Each lead of a gel tank ends in a live contact inside a soft boot in the lid. This part is that contact; measure from its mouth.
- Receives a standard 4 mm plug, up to 19 mm long. In this tank a 3.9 mm pin with a spring 4.3 mm across enters by about 10 mm.
- The lead's conductor is soldered into the other end. No solder may reach the plug's side.
- A boot 8 mm in diameter is then moulded round it, with a pin in the bore to hold it. Pulling off the lid, at about 4 N per contact, must not draw it out of the boot.
- Up to 0.4 A, in damp, salty air.
- 20,000 a year.

A round part with a hole at each end is bar work: free-cutting C360 brass, turned in two set-ups and gilt.

The bore is 4 mm and 19 mm deep, so it takes a full-length plug and squeezes the spring by 0.3 mm. A small chamfer leads the pin in. The outside is 5.5 mm, which leaves a 0.75 mm wall round the bore and 1.25 mm of boot outside.

The solder cup, 2.5 mm wide and 3 mm deep, is blind. About 1 mm of brass remains between its drill point and that of the bore, so solder can't run through, and neither can the boot's plastic.

A groove 2 mm wide and 4.5 mm in diameter keys the part into the boot. It starts 20.5 mm from the mouth, just past the end of the bore; over the bore it would leave only 0.25 mm of wall. The whole length is 25 mm.

CAD program (build123d, mm):

```python
"""Socket."""

from math import radians, tan
from build123d import *

PLUG_D, PLUG_L = 4, 19
SOCKET_D = 5.5
SOCKET_L = 25
MOUTH = 0.3
CUP_D, CUP_L = 2.5, 3  # blind solder cup
KEY_Z, KEY_W, KEY_D = 20.5, 2, 4.5  # groove that keys the socket in its boot


def turned(profile):
    with BuildPart() as piece:
        with BuildSketch(Plane.XZ):
            Polygon(*profile, align=None)
        revolve(axis=Axis.Z)
    return piece.part


r, bore, cup, key = SOCKET_D / 2, PLUG_D / 2, CUP_D / 2, KEY_D / 2
cone = 1 / tan(radians(59))

result = turned([(bore + MOUTH, 0), (r, 0), (r, KEY_Z), (key, KEY_Z), (key, KEY_Z + KEY_W), (r, KEY_Z + KEY_W), (r, SOCKET_L),
               (cup, SOCKET_L), (cup, SOCKET_L - CUP_L), (0, SOCKET_L - CUP_L - cup * cone), (0, PLUG_L + bore * cone), (bore, PLUG_L), (bore, MOUTH)])
```
